In a radar antenna's feed, a rectangular waveguide comes up from below and a round one goes on to the horn. This part joins them.

- Band 9.3 to 9.9 GHz, 2 kW peak, VSWR of the whole feed at most 1.3.
- Below: an aluminium tube, 25.4 by 12.7 mm outside with 1.5 mm corners, 22.8 by 10.1 inside, to be joined for good and for conduction.
- The part's lower face rests on a plate with a 62 mm hole and four M4 threads on a 74 mm circle, at 45 degrees to the tube's sides.
- Above: a round guide of 23.8 mm bore, with an 88 mm flange and the same four holes. One set of screws clamps all three.
- Vacuum; two a year.

A direct jump from rectangle to circle would reflect too much, so a short chamber of intermediate shape lies between them. It is 23 by 15 mm and 10 mm long, close to a quarter of its guide wavelength at 9.6 GHz, so that the reflections from its two ends largely cancel. The match is to be measured.

The part is an 88 mm aluminium disc, 13 mm thick, milled from both sides. From below, a socket of 25.5 by 12.8 mm, 3 mm deep, takes the tube for brazing. The chamber is narrower than the socket, which leaves a 1.25 mm ledge at each short side, and these stop the tube at the right depth. The chamber's 5 mm corners let a stout cutter reach through its 10 mm. Four 4.5 mm holes pass the clamping screws.

The part in FreeCAD (millimetres):

```python
"""Feed transition."""

import math

import FreeCAD as App
import Part
from FreeCAD import Vector


def sin(degrees):
    return math.sin(math.radians(degrees))


def cos(degrees):
    return math.cos(math.radians(degrees))


def polar(radius, degrees):
    return radius * cos(degrees), radius * sin(degrees)


def ring_of(radius, count, first=0):
    return [polar(radius, first + 360 * k / count) for k in range(count)]


CLEAR = {2.5: 2.9, 3: 3.4, 4: 4.5, 5: 5.5, 6: 6.6}
GUIDE_W = 25.4
GUIDE_H = 12.7
GUIDE_R = 1.5
FEED_D, FEED_HOLES, TRANSITION_SOCKET = 88, ring_of(37, 4, 45), 3
STEP_W = 23
STEP_H = 15
STEP_R = 5
STEP_L = 10
TRANSITION_T = TRANSITION_SOCKET + STEP_L


def rounded_box(width, height, length, radius, z=0):
    """A box centred on the z axis, standing on z, with its upright edges rounded."""
    box = Part.makeBox(width, height, length, Vector(-width / 2, -height / 2, z))
    upright = [e for e in box.Edges if e.BoundBox.ZLength > length / 2]
    return box.makeFillet(radius, upright)


def make_feed_transition():
    """A socket for the WR-90 guide, and a quarter-wave step from it to the round guide."""
    plate = Part.makeCylinder(FEED_D / 2, TRANSITION_T)
    for x, y in FEED_HOLES:
        plate = plate.cut(Part.makeCylinder(CLEAR[4] / 2, TRANSITION_T, Vector(x, y, 0)))
    plate = plate.cut(rounded_box(GUIDE_W + 0.1, GUIDE_H + 0.1, TRANSITION_SOCKET, GUIDE_R))
    plate = plate.cut(rounded_box(STEP_W, STEP_H, STEP_L, STEP_R, TRANSITION_SOCKET))
    return plate


result = make_feed_transition()
Part.show(result)
```
